Design the tilting carrier for a 50 kg turntable. Datum: where the turning axis (z, up) crosses the tilt axis (x, to the right).

- A worm reducer hangs below, its face at z = 26. A bearing housing sits above; its 66 mm collar reaches 3.7 mm down through your part. Four M6 screws on a 75 mm circle clamp all three.
- The reducer's body spans x = -71.5 to 50 and y = ±50. Its motor flange, 90 mm across, is centred at x = -40, z = -10.5 and spans y = 62 to 70.
- End plates, 8 mm thick and 121.4 mm wide, are welded in with outer faces at x = 99 and -149.
- An insulating block bolts to the rear at y = 65: two M6 at x = -124 and -96, z = -10.
- A 40 mm worm on the frame lies crosswise below, 80 mm from the tilt axis, at x = 115. The carrier swings 90 degrees past it.

Off-centre work adds 49 N m. With the table upright, the work's moment about the tilt axis reaches 90 N m. Yearly need: 400.

An inverted channel does most of this: its top carries the drive, its flanges stiffen it, and its open ends take the end plates. It is 4 mm S235, laser-cut and folded, 248 mm long, 130 mm wide and 73 mm high.

The top is 4 mm and the housing's collar 3.7 mm, so the screws clamp the sheet and not the collar. The opening is 67 mm, with notches for the four screws.

The motor flange reaches z = 34.5, above the channel's top at 30. A 94 mm notch therefore cuts through the rear flange and the top's edge, with 2 mm of room at each side. This is the weakest place, so its corners are rounded to 4 mm.

The front flange's lower right corner would lie 78 mm from the tilt axis and strike the worm. Below z = -18 both flanges stop 8 mm short at both ends. Two 7 mm holes in the front flange are spare.

CAD program (FreeCAD, mm):

```python
"""Cradle. Channel that carries the drive under its top.

The origin lies on the tilt axis, 13 mm left of the turning axis, so each x here is 13 more than in the brief.
"""

import math
import FreeCAD as App
import Part
from FreeCAD import Vector

SPINDLE_X = 13
CLEAR = {3: 3.2, 4: 4.5, 5: 5.5, 6: 6.6, 8: 9, 10: 10.5}
PLATE, BEND_R = 4, 4
CRADLE_LEFT, CRADLE_RIGHT, CRADLE_W, CRADLE_TOP, CRADLE_LOW = -136, 112, 130, 30, -43
END_T = 8
END_LOW = -18
SPARE_D, SPARE_X, SPARE_Z = 7, 74, (9, -20)  # two holes in the front flange
NOTCH_W, NOTCH_Y, NOTCH_R = 94, 53, 4  # for the reducer's input
RV_CENTRES = 40
RV_PCD = 75
MOTOR_X = SPINDLE_X - RV_CENTRES
UPPER_COLLAR_D = 66
BRUSH_TRACK, BRUSH_ANGLE = 146, 139  # radius and angle about the turning axis; they give the x midway between the insulating block's screws
INSULATOR_FLOOR = 20
INSULATOR_PITCH = 28
BRUSH_X = SPINDLE_X + BRUSH_TRACK * math.cos(math.radians(BRUSH_ANGLE))
INSULATOR_Z = -INSULATOR_FLOOR
X, Y, Z = Vector(1, 0, 0), Vector(0, 1, 0), Vector(0, 0, 1)


def through(points, d, direction):
    return [Part.makeCylinder(d / 2, CRADLE_W, Vector(x, 0, z), direction) for x, z in points]


def channel(length, width, height, wall, radius):
    """Bent sheet that lies on its back, with the back at z = 0 and the left end at x = 0."""
    bars = []
    for inset, r in ((0, radius + wall), (wall, radius)):
        bar = Part.makeBox(length, width - 2 * inset, height - inset, Vector(0, inset - width / 2, -height))
        bends = [e for e in bar.Edges if e.BoundBox.ZMin > -inset - 0.01 and e.BoundBox.XLength > length / 2]
        bars.append(bar.makeFillet(r, bends))
    return bars[0].cut(bars[1])


CRADLE_L = CRADLE_RIGHT - CRADLE_LEFT
INSULATOR_SCREWS = [(side * INSULATOR_PITCH / 2, INSULATOR_FLOOR / 2) for side in (-1, 1)]
FLANGE_CORNERS = ((CRADLE_LEFT + END_T, 10), (CRADLE_RIGHT - END_T, 3))  # radius at the left and at the right end


def cradle_opening():
    """Clears the upper housing's collar, with a notch for each of its screws."""
    a, r = RV_PCD / 2, (CLEAR[6] + 0.4) / 2
    outline = Part.Wire([
        Part.LineSegment(Vector(-a, -r, 0), Vector(a, -r, 0)).toShape(),
        Part.Arc(Vector(a, -r, 0), Vector(a + r, 0, 0), Vector(a, r, 0)).toShape(),
        Part.LineSegment(Vector(a, r, 0), Vector(-a, r, 0)).toShape(),
        Part.Arc(Vector(-a, r, 0), Vector(-a - r, 0, 0), Vector(-a, -r, 0)).toShape(),
    ])
    slot = Part.Face(outline).extrude(Z * CRADLE_TOP)
    opening = Part.makeCylinder(UPPER_COLLAR_D / 2 + 0.5, CRADLE_TOP)
    opening = opening.multiFuse([slot, slot.rotated(Vector(), Z, 90)])
    return opening.rotated(Vector(), Z, 45).translated(X * SPINDLE_X)


cradle = channel(CRADLE_L, CRADLE_W, CRADLE_TOP - CRADLE_LOW, PLATE, BEND_R)
cradle = cradle.translated(Vector(CRADLE_LEFT, 0, CRADLE_TOP))

for x in (CRADLE_LEFT, CRADLE_RIGHT):  # the flanges step back to pass the worm
    cradle = cradle.cut(Part.makeBox(2 * END_T, CRADLE_W, CRADLE_W, Vector(x - END_T, -CRADLE_W / 2, END_LOW - CRADLE_W)))

for x, radius in FLANGE_CORNERS:
    corners = [e for e in cradle.Edges
               if abs(e.CenterOfMass.x - x) < 0.01 and abs(e.CenterOfMass.z - CRADLE_LOW) < 0.01]
    cradle = cradle.makeFillet(radius, corners)

notch = Part.makeBox(NOTCH_W, CRADLE_W, 2 * CRADLE_W, Vector(MOTOR_X - NOTCH_W / 2, NOTCH_Y, -CRADLE_W))
notch = notch.makeFillet(NOTCH_R, [e for e in notch.Edges
                                   if e.BoundBox.ZLength > CRADLE_W and e.CenterOfMass.y < NOTCH_Y + 0.01])
cradle = cradle.cut(notch)
cradle = cradle.cut(cradle_opening())

holes = through([(SPARE_X, z) for z in SPARE_Z], SPARE_D, -Y)
holes += through([(BRUSH_X + x, INSULATOR_Z + z) for x, z in INSULATOR_SCREWS], CLEAR[6], Y)
for hole in holes:
    cradle = cradle.cut(hole)

result = cradle.removeSplitter()
Part.show(result)
```
